Plates on both sides of a contactor pole carry a magnetic field from a core to the contact gap, where it drives the arc out. Design one plate that serves on either side.

Positions from the core's axis, as mounted:
- Core: a 7 mm spigot.
- M5 clamping bolts: 21.2 mm up, 21.2 back; 19.5 down, 12 back.
- Contact gap: 3 down, 29 to 37 forward. The arc leaves up and forward.
- Arc chute: turns on an M5 screw 34 up, 6 forward, and must lift out forwards when its nut is slack.
- Chute's catch spring, on the left plate: 2 mm rivets 14.3 down, 49.7 forward; 4.2 down, 40 forward.
- A live strip passes 3.5 mm inside the left plate, from 60 up to 7 down, its front edge 12.5 back. It is shielded only from 9 to 40 up. Keep 5.5 mm from the bare parts.

Yearly need: 72,000.

This plate is a magnetic path first and a bracket second, so it is mild steel, 2 mm thick. At 72,000 a year a compound die cuts outline and holes in one stroke; zinc protects it. The plate is flat and has the rivet holes on both sides of the pole, so one die serves left and right.

From the 7.2 mm hole for the core's spigot, the plate spreads forward past the contact gap to about 70 mm. The field therefore also crosses the path that the arc takes as it leaves.

The chute's screw lies in a slot 5.6 mm wide, open to the front, so the chute lifts out without its screw being withdrawn. The plate's edge slants across the slot's mouth, so the chute comes about 7 mm straight forward, and then up and forward along that edge.

The live strip shapes the rear edge. Beside the strip's bare end the plate stops 8 mm behind the core's axis. With the 3.5 mm sideways, that leaves about 5.8 mm of air. A notch separates this part from the lobe that holds the upper bolt.

The part in build123d (millimetres):

```python
"""Cheek. X runs down and Y forward, as mounted; the core's axis is at (-55, 48)."""

from collections import namedtuple
from build123d import *

CHEEK_T = 2
BLOWOUT = Vector(-55, 48)
TUBE = BLOWOUT + Vector(30, 0).rotate(Axis.Z, 225)
CROSS_BOLTS = [TUBE, Vector(-35.5, 36)]
SPIGOT_D = 7
CHUTE_PIVOT = Vector(-89, 54)
CHUTE_CATCH = Vector(-15.5, 122)
CLIP_ANGLE = 44
CLIP_RIVETS = (35, 49)
CUT = Mode.SUBTRACT


def outline(corners):
    """A face through corners (x, y), rounded where one has a radius (x, y, r)."""
    with BuildSketch() as face:
        Polygon(*[corner[:2] for corner in corners], align=None)
        for x, y, radius in (corner for corner in corners if len(corner) == 3):
            fillet(face.vertices().sort_by_distance((x, y, 0))[0], radius)
    return face.sketch


Flat = namedtuple("Flat", "t corners holes windows bends", defaults=((), (), ()))
CLIP_HOLES = [CHUTE_CATCH - Vector(s, 0).rotate(Axis.Z, CLIP_ANGLE) for s in CLIP_RIVETS]


def cheek_flat():
    front, rear, bottom = CHUTE_PIVOT.X - 2.8, CHUTE_PIVOT.X + 2.8, CHUTE_PIVOT.Y - 2.8
    corners = [(front, bottom, 2.7), (front, 60.5, 2), (-97.5, 60.5, 3), (-100.5, 50.5, 8), (-80.5, 19.5, 6), (-68.5, 19.5, 6), (-70.5, 33, 10),
               (-77.5, 57.5, 6), (-63, 60, 6), (-61.5, 40, 5), (-44, 40.5, 3), (-42.5, 29, 6), (-28, 29, 6), (-28, 103, 15), (-60, 125, 16),
               (-91.5, 68.5, 3), (rear, 62, 2), (rear, bottom, 2.7)]
    holes = [(BLOWOUT.X, BLOWOUT.Y, SPIGOT_D + 0.2), *[(p.X, p.Y, 5.3) for p in CROSS_BOLTS], *[(p.X, p.Y, 2.1) for p in CLIP_HOLES]]
    return Flat(CHEEK_T, corners, holes)


flat = cheek_flat()

with BuildPart() as sheet:
    with BuildSketch():
        add(outline(flat.corners))
        for x, y, d in flat.holes:
            with Locations((x, y)):
                Circle(d / 2, mode=CUT)
        for window in flat.windows:
            add(outline(window), mode=CUT)
    extrude(amount=flat.t)

result = sheet.part
```
